A cable clamp inside a robot's turret grips the harness where it starts to twist. It consists of two aluminium halves on a 4 mm steel bar.

The far half needs a backing that takes the two clamp screws:

- each half is 59 × 30 mm and 21 mm high, with 7 mm holes 40 mm apart;
- the screws are M6 × 50 and come from the bar's side;
- nobody can reach the far side with a spanner once the clamp is in place;
- the backing must not stand out past the clamp's 59 × 30 mm by more than 2 mm, as cables pass close by;
- indoors, with some condensation.

The screws only squeeze a rubber insert round the cables. 800 pieces a year.

Loose nuts would turn, and no spanner reaches them. One plate with both threads can't turn, because the two screws hold each other's thread in place.

Bar and halves take 46 mm of the 50 mm screw, so 4 mm is left for the thread. I make the plate 5 mm thick: the screw uses four turns and its end stays 1 mm inside the face, where it can't rub a cable. Four turns in mild steel are enough to squeeze rubber.

The outline is the clamp's own, 59 × 30 mm, with corners rounded to 3 mm. The M6 threads lie 40 mm apart. It's laser-cut from S235 sheet, tapped in a jig, tumbled to take off the burrs, and zinc-plated against condensation.

CAD program (FreeCAD, mm):

```python
"""Clamp nut plate."""

import FreeCAD as App
import Part
from FreeCAD import Vector

UP = Vector(0, 0, 1)

GRIP = (59, 30, 21)
GRIP_SCREWS = ((20, 0), (-20, 0))
GRIP_NUT_T = 5
GRIP_NUT_THREADS = 6


def make_clamp_nut_plate():
    w, h = GRIP[:2]
    plate = Part.makeBox(w, h, GRIP_NUT_T, Vector(-w / 2, -h / 2, 0))
    corners = [e for e in plate.Edges if e.BoundBox.ZLength > GRIP_NUT_T / 2]
    plate = plate.makeFillet(3, corners)
    holes = [
        Part.makeCylinder(GRIP_NUT_THREADS / 2, GRIP_NUT_T + 2, Vector(x, y, -1), UP)
        for x, y in GRIP_SCREWS
    ]
    return plate.cut(holes)


result = make_clamp_nut_plate()
Part.show(result)
```
